- Covers the water connections on the back of a cooled rack door, and swings with the door.
- Datum: the flat steel back of the door's coil housing, and the unit's centreline.
- Fixing: three M5 threads in that back, 282 from centre, 120 apart in height. The sheet is free from 260 to 302 from centre.
- To be covered: pipes, unions and their brace, 317 to 378 from centre, up to 89 behind the datum, over a height of about 176, from 130 below the middle thread to 46 above it. Hoses leave downward.
- Room: a fixed frame wall 397 from centre and a fixed cable duct 96 behind the datum. The hinge line is 391 from centre, 107 in front of the datum.
- Drips must fall freely to a drain below.
- Must come off for service, and needs an earth contact.
- 500 a year.

Only the back and the two flanks need covering, so a strip with three bends is enough. It is 1.5 mm DC01, laser cut, bent on a press brake and powder coated, with bare metal left at the screws for the earth contact.

A foot lies on the housing from 268 to 297 from centre, inside the free strip, and takes three M5 screws. From there the sheet goes back past the pipes, across behind them and forward again on the outer side. Its rear face is about 92 behind the datum: just over 1 mm clear of the brace inside and 4 mm clear of the duct outside.

The outer flank is 3 mm from the frame's wall. That is enough, because its rear corner lies almost straight behind the hinge line and moves away from the wall as the door opens.

Top and bottom stay open, so drips reach the drain and the hoses pass. It is 305 high.

The part in CadQuery (millimetres):

```python
"""Water cover.

X = 0 is the unit's centreline, and the cover lies on the minus side.
Y points backward, with the housing's back at Y = 79. Z is the height above the floor.
"""

import cadquery as cq

SHEET = 1.5
M5_FREE = 5.5
DOOR_FRONT = -20
MID = 1030
DOOR_IN = DOOR_FRONT + SHEET
COIL_W = 96
COIL_REAR = DOOR_IN + COIL_W
COIL_SCREW_X = 282
HOOD_SCREW_DZ = 120
HOUSING_REAR = COIL_REAR + SHEET
HOOD_X, HOOD_REAR, HOOD_BOTTOM, HOOD_TOP = (-393, -297, -268), 170, 895, 1200


def bend(part, radius, corners):
    """Round the upright edges at the given corners of the section."""
    z = (HOOD_BOTTOM + HOOD_TOP) / 2
    edges = [part.edges(cq.selectors.NearestToPointSelector((x, y, z))).val() for x, y in corners]
    return part.newObject(edges).fillet(radius)


h = SHEET / 2
outer, inner, foot = HOOD_X

# Corners of the sheet on the inside and the outside of its three bends
inside = [
    (inner + h, HOUSING_REAR + SHEET),
    (inner - h, HOOD_REAR - h),
    (outer + h, HOOD_REAR - h),
]
outside = [
    (inner - h, HOUSING_REAR),
    (inner + h, HOOD_REAR + h),
    (outer - h, HOOD_REAR + h),
]

hood = (
    cq.Workplane("XY", origin=(0, 0, HOOD_BOTTOM))
    .polyline([
        (foot, HOUSING_REAR),
        outside[0],
        inside[1],
        inside[2],
        (outer + h, 90),
        (outer - h, 90),
        outside[2],
        outside[1],
        inside[0],
        (foot, HOUSING_REAR + SHEET),
    ])
    .close()
    .extrude(HOOD_TOP - HOOD_BOTTOM)
)
hood = bend(hood, SHEET, inside)
hood = bend(hood, 2 * SHEET, outside)

screw_holes = (
    cq.Workplane("XZ", origin=(-COIL_SCREW_X, HOUSING_REAR, MID))
    .pushPoints([(0, k * HOOD_SCREW_DZ) for k in (-1, 0, 1)])
    .circle(M5_FREE / 2)
    .extrude(2 * SHEET, both=True)
)

result = hood.cut(screw_holes)
```
